Design the shaft of a 1.1 kW motor. Positions are from the mounting face, positive into the motor.

- Drive end: 24 mm, from -50 to a shoulder at 0. Key 8 x 7 x 40 centred at -25, 27 mm over the key, M8 end thread.
- Ball bearings 25 x 52 x 15, at 15 to 30 and 190 to 205. The front one locates the shaft both ways; the rear one is pressed forward by a spring.
- Lip seals for 25 mm run at 5 to 12 and 208 to 215. The bearings pass over their tracks.
- Rotor core: bore 32 mm, from 62 to 162, shrunk on. Its slots begin at radius 23.3. At each end a cage ring of 37 mm bore stands out 8 mm round the shaft.
- From 30 to 34 a plate with a 32.5 mm bore surrounds the shaft.
- Fan: bore 20 mm, hub from 220 to 246, key 6 x 6 x 18.

Loads: 700 N radial at -25, 200 N thrust, 27 N m. Air gap 0.3 mm. 30,000 a year.

The steps rise from both ends to a 34 mm collar behind the core, so each piece slides on to its own shoulder. That suits turning from C45 bar, then milling the keyways and grinding the seats between centres.

The most stressed section is the grinding relief at the front bearing's shoulder, 24.4 mm across: 700 N on 47.5 mm gives at most 24 MPa in bending, and the 27 N m of torque raises that to an equivalent of about 29 MPa, little for C45. Stiffness matters more. With 31 mm or more between the bearings the load bows the shaft about 0.007 mm, little against a 0.3 mm gap.

The core seat is 32.05 mm. That 0.05 mm of grip presses with some 85 MPa and holds over 1,000 N m by calculation, so the core needs no key. Journals are 25.01 mm, while the seal tracks are 24.95 mm, so the bearings pass without scoring them. Shoulders at 30 and 190 stop the inner rings, with grinding reliefs beside them. A groove just ahead of 15 takes the front bearing's circlip, and a second, at 246, the fan's.

The part in build123d (millimetres):

```python
"""Shaft."""

from math import radians, tan
from build123d import *

END_D, END_L = 24, 50
END_TAP, END_DRILL, END_BORE, END_CENTRE = 19, 25, (8.4, 6), 12.2  # centre hole DIN 332-2 D M8
KEY_W, KEY_H, KEY_L, KEY_SUNK, KEY_Y = 8, 7, 40, 4, -25
KEY_TIGHT = 0.03  # keyways are P9
LEAD_IN = 0.5  # chamfer that turned() cuts at its leads; the shaft gives it none
BEARING_D = 25
BEARING_W = 15
FRONT_BEARING_Y, REAR_BEARING_Y = 15, 190
RETAINER_Y = FRONT_BEARING_Y + BEARING_W
CORE_Y = 62
CORE_L = 100
ROTOR_BORE = 32
JOURNAL_D, SHOULDER_D, CORE_SEAT_D = BEARING_D + 0.01, 31, ROTOR_BORE + 0.05
TRACK_D = BEARING_D - 0.05  # under the seals, so that the bearings pass without scoring it
COLLAR_D, COLLAR_L = 34, 6
UNDERCUT_W, UNDERCUT, CHAMFER = 2, 0.3, 0.4
TAIL_D, TAIL_Y, TAIL_PILOT, TAIL_CENTRE = 20, 251, (3.15, 6), 6.7  # centre hole DIN 332 A
FAN_Y = 220
FAN_HUB_L = 26
FAN_KEY, FAN_KEY_L, FAN_KEY_SUNK, FAN_KEY_Y = 6, 18, 3.5, FAN_Y + 13
CLIP_Y = FAN_Y + FAN_HUB_L
GROOVE_W = 1.3
FAN_GROOVE_D = 19
FRONT_GROOVE_D = 23.9
PITCH = {3: 0.5, 4: 0.7, 5: 0.8, 6: 1, 8: 1.25, 16: 1.5}
TAP_DRILL = {3: 2.5, 4: 3.3, 5: 4.2, 6: 5, 8: 6.8, 16: 14.5}
UP = (Align.CENTER, Align.CENTER, Align.MIN)


def hole(at, along, d=None, depth=0, tap=None, tap_depth=0, **more):
    """A drilled hole; a tapped one is drilled 2.5 pitches past its thread."""
    if not tap:
        return dict(at=at, along=along, d=d, depth=depth)
    return dict(at=at, along=along, d=TAP_DRILL[tap], depth=tap_depth + 2.5 * PITCH[tap], tap=tap, tap_depth=tap_depth, pitch=PITCH[tap], **more)


END_HOLE = hole((0, 0, -END_L), (0, 0, 1), tap=8, tap_depth=END_TAP) | {"depth": END_DRILL}
END_COUNTERBORE, TAIL_HOLE = hole((0, 0, -END_L), (0, 0, 1), *END_BORE), hole((0, 0, TAIL_Y), (0, 0, -1), *TAIL_PILOT)


def turned(points, rounded=(), radius=0, leads=()):
    """A solid of revolution about z through (r, z) points, some of them rounded or chamfered."""
    with BuildPart() as solid:
        with BuildSketch(Plane.XZ) as section:
            Polygon(*points, align=None)
            if rounded:
                fillet([section.vertices().sort_by_distance(p)[0] for p in rounded], radius)
            if leads:
                chamfer([section.vertices().sort_by_distance(p)[0] for p in leads], LEAD_IN)
        revolve(axis=Axis.Z)
    return solid.part


def drilled(holes):
    """What drills and taps take out; threads are plain, at the major diameter."""
    cuts = []
    for h in holes:
        r, depth = h["d"] / 2, h["depth"]
        mouth = [(h["tap"] / 2, 0), (h["tap"] / 2, h["tap_depth"]), (r, h["tap_depth"])] if "tap" in h else [(r, 0)]
        if "countersink" in h:
            mouth[:1] = [(h["countersink"] / 2, 0), (h["tap"] / 2, (h["countersink"] - h["tap"]) / 2)]
        cuts.append(Plane(h["at"], z_dir=h["along"]) * turned([(0, 0), *mouth, (r, depth), (0, depth + r / tan(radians(59)))]))
    return cuts


SHAFT_STEPS = [(END_D, 0), (JOURNAL_D, RETAINER_Y), (SHOULDER_D, CORE_Y), (CORE_SEAT_D, CORE_Y + CORE_L), (COLLAR_D, CORE_Y + CORE_L + COLLAR_L),
               (SHOULDER_D, REAR_BEARING_Y), (JOURNAL_D, FAN_Y), (TAIL_D, TAIL_Y)]
SHAFT_GROOVES = [(END_D - 2 * UNDERCUT, -UNDERCUT_W, UNDERCUT_W), (FRONT_GROOVE_D, FRONT_BEARING_Y - GROOVE_W, GROOVE_W),
                 (BEARING_D - 2 * UNDERCUT, RETAINER_Y - UNDERCUT_W, UNDERCUT_W), (ROTOR_BORE - 2 * UNDERCUT, CORE_Y + CORE_L - UNDERCUT_W, UNDERCUT_W),
                 (BEARING_D - 2 * UNDERCUT, REAR_BEARING_Y, UNDERCUT_W), (FAN_GROOVE_D, CLIP_Y, GROOVE_W)]
SHAFT_TRACKS = [(0, FRONT_BEARING_Y - GROOVE_W), (REAR_BEARING_Y + BEARING_W + 1, FAN_Y)]
SHAFT_LEADS = {(END_D, -END_L): (22, 1), (JOURNAL_D, 0): (24.7, 0.5), (CORE_SEAT_D, CORE_Y): (CORE_SEAT_D - 2 * CHAMFER, CHAMFER),
               (JOURNAL_D, FAN_Y): (22.5, -3.5), (TAIL_D, TAIL_Y): (TAIL_D - 2 * CHAMFER, -CHAMFER)}
KEYWAYS = [(KEY_Y, KEY_L + 0.2, KEY_W - KEY_TIGHT, END_D / 2 - KEY_SUNK), (FAN_KEY_Y, FAN_KEY_L + 0.2, FAN_KEY - KEY_TIGHT, TAIL_D / 2 - FAN_KEY_SUNK)]

with BuildPart() as shaft:
    start = -END_L
    for d, end in SHAFT_STEPS:
        with Locations((0, 0, start)):
            Cylinder(d / 2, end - start, align=UP)
        start = end
    for (d, z), (foot, length) in SHAFT_LEADS.items():
        add(turned([(foot / 2, z), (d - foot / 2, z), (d - foot / 2, z + 2 * length)]), mode=Mode.SUBTRACT)
    for d, z, w in SHAFT_GROOVES + [(TRACK_D, z0, z1 - z0) for z0, z1 in SHAFT_TRACKS]:
        add(turned([(d / 2, z), (COLLAR_D, z), (COLLAR_D, z + w), (d / 2, z + w)]), mode=Mode.SUBTRACT)
    for z, length, width, floor in KEYWAYS:
        with BuildSketch(Plane((0, floor, z), x_dir=(0, 0, 1), z_dir=(0, 1, 0))):
            SlotOverall(length, width)
        extrude(amount=KEY_H, mode=Mode.SUBTRACT)
    for h, mouth in ((END_HOLE, END_CENTRE), (TAIL_HOLE, TAIL_CENTRE)):  # seats of 60 degrees
        with Locations(Plane(h["at"], z_dir=h["along"])):
            Cone(mouth / 2, 0, mouth / 2 / tan(radians(30)), align=UP, mode=Mode.SUBTRACT)
    add(drilled([END_HOLE, END_COUNTERBORE, TAIL_HOLE]), mode=Mode.SUBTRACT)

result = shaft.part
```
